Two doll-wardrobe drawers slide on this board, about 25 N with their contents. It spans 342 mm between uprights 9 thick and 180 deep. Taking depths from the front edge, the uprights have 3.2 mm holes at 28 and 144 and a 4 mm hole, 6 deep, at 86, level with the board's mid-thickness. A 3 mm back sheet, its front face at depth 172, drops 3.5 mm below the board's upper surface along the full width. On the centre line above stands a 9 mm divider, drilled 2 mm x 22 deep in its lower edge at 41 and 127. A plinth stands under the front and needs no fixing to it. The wardrobe is used indoors, and 10,000 boards are needed each year.

Stiffness is easily had: 9 mm plywood, 342 x 180, sags about 5 x 25 x 342³ / (384 x 6,000 x 10,935) = 0.2 mm, even without help from the divider. The thickness is really set by the ends, where a 4 mm dowel needs wood round it; here it has 2.5 mm each side.

The board is routed. A groove 3.6 wide and 4 deep takes the back sheet with half a millimetre below it, and leaves a 4.7 mm lip behind. It runs out at both ends, where the uprights cover it.

The divider's two screws come from below, in countersunk holes that keep their heads flush. Each end has two pilots for 3 x 30 screws and one dowel hole, drilled in a jig. The front and rear edges are eased to 1 mm, and the faces varnished.

The model, in FreeCAD:

```python
"""Bottom."""

import FreeCAD as App
import Part
from FreeCAD import Vector

HANDS = (-1, 1)
WIDTH = 360
DEPTH = 180
BOARD = 9
EASE = 1  # radius on the edges that a hand meets
INNER = WIDTH - 2 * BOARD
SHEET = 3
GROOVE_W = 3.6
GROOVE_DEEP = 4
BACK_Y = 172
BACK_GROOVE_Y = BACK_Y + SHEET / 2
JOINT_SCREW_L = 30
CLEAR_D = 3.2
SINK_D = 6
PILOT_D = 2
PILOT_DEEP = JOINT_SCREW_L - BOARD + 1
DOWEL_D = 4
DOWEL_L = 20
DOWEL_IN_FACE = 6
DOWEL_IN_EDGE = DOWEL_L - DOWEL_IN_FACE + 1
SHELF_SCREW_YS = (28, 144)
SHELF_DOWEL_Y = BACK_Y / 2
DIVIDER_SCREW_YS = (41, 127)
DIVIDER_SCREWS = [(0, y) for y in DIVIDER_SCREW_YS]
MID = BOARD / 2

bottom = Part.makeBox(INNER, DEPTH, BOARD, Vector(-INNER / 2, 0, 0))
long_edges = [e for e in bottom.Edges if e.BoundBox.XLength > INNER / 2]
bottom = bottom.makeFillet(EASE, long_edges)

groove = Part.makeBox(
    INNER,
    GROOVE_W,
    GROOVE_DEEP,
    Vector(-INNER / 2, BACK_GROOVE_Y - GROOVE_W / 2, BOARD - GROOVE_DEEP),
)
bottom = bottom.cut(groove)

for x, y in DIVIDER_SCREWS:
    clear = Part.makeCylinder(CLEAR_D / 2, BOARD, Vector(x, y, 0))
    sink = Part.makeCone(SINK_D / 2, 0, SINK_D / 2, Vector(x, y, 0))
    bottom = bottom.cut(clear).cut(sink)

for hand in HANDS:
    end = hand * INNER / 2
    inward = Vector(-hand, 0, 0)
    for y in SHELF_SCREW_YS:
        pilot = Part.makeCylinder(PILOT_D / 2, PILOT_DEEP, Vector(end, y, MID), inward)
        bottom = bottom.cut(pilot)
    dowel = Part.makeCylinder(
        DOWEL_D / 2, DOWEL_IN_EDGE, Vector(end, SHELF_DOWEL_Y, MID), inward
    )
    bottom = bottom.cut(dowel)

result = bottom
Part.show(result)
```
